- First half of an evaporator lying in a chiller's round bath: about 3 kW at 15 K, assuming 600 W/m²K.
- Datum: tank axis, floor's upper face; x right, y rear, z up, in mm.
- Inlet: valve socket facing up, bore 19.15, 10 deep, mouth at (-232.3,-41.7,-257).
- Above it, a floor sleeve of 19.2 bore, z -14 to 6.
- Outlet: coupled to the second half at radius 222, 210° anticlockwise from x, z 148, heading anticlockwise.
- Three wall combs at 105°, 225° and 345° hold tube at radius 222 in 19.25 notches, 25 apart, the lowest at z 65.7, 49 and 57.4.
- Keep clear: the 420 bath opening; the tank wall, 510 inside; sensors 37 high at (215,-80) and 45 at (-200,115).
- R404A inside, up to 16 bar; glycol-water or ethanol outside, -30 °C.
- The bender takes 6 m.
- 500 a year.

Heat transfer sets the length: 3 kW at 15 K and 600 W/m²K needs 0.33 m². Four turns of 19.05 mm tube on a 222 mm radius give π x 0.01905 x 5.58 m = 0.33 m². With the tail the piece takes 5.96 m, just inside the bender's 6 m.

Copper conducts well, bends easily and brazes to valve and sleeve. It gets 10 µm of nickel against the coolant, with the tail left bare for brazing. The 1.5 mm wall carries 1.6 x 16.05 / (2 x 1.5) = 9 MPa at 16 bar.

The turns' inner side is 2.5 mm outside the bath opening, so flasks pass. Outside them, 23 mm remain to the tank wall, and the 25 mm pitch leaves 6 mm between turns, so liquid reaches the tube all round. The winding's centreline starts 48 mm above the floor and clears the sensors beneath it by at least 10 mm.

A single bend of 40 mm radius, about two diameters, turns the tail down through the floor.

CAD program (FreeCAD, mm):

```python
"""Lower coil, placed as in the chiller: the brief's datum lies at (0, -15, 842) here, with the same axes."""

from math import cos, radians, sin, sqrt
import FreeCAD as App
import Part
from FreeCAD import Vector

TANK_Y = -15
COIL_D, COIL_WALL, COIL_R, COIL_PITCH, COIL_START, Z_COIL = 19.05, 1.5, 222, 25, 210, 890
LOWER_TURNS = 4
COIL_BEND = 40
COIL_LEAD = 40
Z_TAILS = 575
Z = Vector(0, 0, 1)


def polar(r, angle, z=0):
    return Vector(r * cos(radians(angle)), r * sin(radians(angle)), z)


def on_tank(r, angle, z):
    return polar(r, angle, z) + Vector(0, TANK_Y, 0)


COIL_FOOT = on_tank(COIL_R, COIL_START, Z_COIL)
INLET_TAIL = COIL_FOOT + polar(COIL_LEAD + COIL_BEND, COIL_START - 90)


def pipe(path, start, direction, d, wall, frenet=False):
    """A tube along a path, with its first section square to direction."""
    outer, inner = [
        path.makePipeShell([Part.Wire([Part.makeCircle(r, start, direction)])], True, frenet)
        for r in (d / 2, d / 2 - wall)
    ]
    return outer.cut(inner)


# The leg: up from the tail, round the bend and level to the foot of the coil
along = polar(1, COIL_START + 90)
tail = Vector(INLET_TAIL.x, INLET_TAIL.y, Z_TAILS)
bend_start = INLET_TAIL - Z * COIL_BEND
bend_middle = INLET_TAIL + (along - Z) * (COIL_BEND * (1 - 1 / sqrt(2)))
bend_end = INLET_TAIL + along * COIL_BEND
leg_path = Part.Wire([
    Part.LineSegment(tail, bend_start).toShape(),
    Part.Arc(bend_start, bend_middle, bend_end).toShape(),
    Part.LineSegment(bend_end, COIL_FOOT).toShape(),
])
leg = pipe(leg_path, tail, Z, COIL_D, COIL_WALL)

# The winding follows a helix made of quarter turns
quarter = Part.makeHelix(COIL_PITCH, COIL_PITCH / 4, COIL_R)
quarters = []
for k in range(4 * LOWER_TURNS):
    place = App.Placement(
        Vector(0, TANK_Y, Z_COIL + k * COIL_PITCH / 4),
        App.Rotation(Z, COIL_START + 90 * k),
    )
    quarters.extend(quarter.transformed(place.toMatrix()).Edges)
winding = pipe(Part.Wire(quarters), COIL_FOOT, along, COIL_D, COIL_WALL, frenet=True)

result = leg.fuse([winding], 0.001)
Part.show(result)
```
